A hand-fed blanking die needs a pin that stops the strip at the right pitch. Take the die opening's centre and the die's top face as datum.

The strip is 1 mm steel and moves towards -y. It has 50 mm holes, and the trailing edge of the last hole must come to rest at y = -27.5. The pin sits in an 8 H7 through hole at (0, -35.5) in a hardened block 25 thick. It comes out whenever the block is ground.

The operator lifts the strip over the pin and slides it on. The strip's top can rise no higher than 6.5. At each stroke a clamping pad comes down over the pin; its slot is 17 wide, with the roof 5 above the die. The load is a push by hand, some thousands of times a day. Ten pins a year.

The hole's edge must stop 8 mm from the pin's axis, so the head is 16 in diameter. That leaves 0.5 mm a side in the pad's slot.

The head is 4 high, 1 mm under the slot's roof. The lifted strip needs 5 mm and has 6.5. Its rim is straight for 2 mm, twice the strip's thickness, so the edge meets an upright wall. Above that a dome of 17 mm radius lets the strip slide over without catching.

The stem is 8.01 for a light press fit and 13 long. The lower 12 mm of the hole stay empty, and a drift can push the pin out from below. A 1 mm chamfer starts it in the hole.

I turn it from O1, harden it to 56 HRC against the rubbing edge, and grind the stem. A round groove under the head gives the wheel room, so the head sits flat.

The model, in FreeCAD:

```python
"""Stop pin. The origin is on the pin's axis at the die's top face, which is (0, -35.5, 0) from the brief's datum."""

import math

import FreeCAD as App
import Part
from FreeCAD import Vector

PIN_TIGHT = 0.01
RELIEF_R = 1  # round groove under the head for the grinding wheel's run-out
STEM_CHAMFER = 1
STOP_D, STOP_RIM, STOP_H, STEM_D, STEM_L = 16, 2, 4, 8, 13
DOME_R = ((STOP_D / 2) ** 2 + (STOP_H - STOP_RIM) ** 2) / (2 * (STOP_H - STOP_RIM))

stem = (STEM_D + PIN_TIGHT) / 2

stem_line = Part.makePolygon([
    Vector(0, 0, STOP_H),
    Vector(0, 0, -STEM_L),
    Vector(stem - STEM_CHAMFER, 0, -STEM_L),
    Vector(stem, 0, STEM_CHAMFER - STEM_L),
    Vector(stem, 0, -2 * RELIEF_R),
])
relief = Part.Arc(
    Vector(stem, 0, -2 * RELIEF_R),
    Vector(stem - RELIEF_R, 0, -RELIEF_R),
    Vector(stem, 0, 0),
).toShape()
head_line = Part.makePolygon([
    Vector(stem, 0, 0),
    Vector(STOP_D / 2, 0, 0),
    Vector(STOP_D / 2, 0, STOP_RIM),
])
half_angle = math.asin(STOP_D / 2 / DOME_R) / 2
dome = Part.Arc(
    Vector(STOP_D / 2, 0, STOP_RIM),
    Vector(DOME_R * math.sin(half_angle), 0, STOP_H - DOME_R + DOME_R * math.cos(half_angle)),
    Vector(0, 0, STOP_H),
).toShape()

profile = Part.Face(Part.Wire(stem_line.Edges + [relief] + head_line.Edges + [dome]))
pin = profile.revolve(Vector(0, 0, 0), Vector(0, 0, 1), 360)

result = pin
Part.show(result)
```
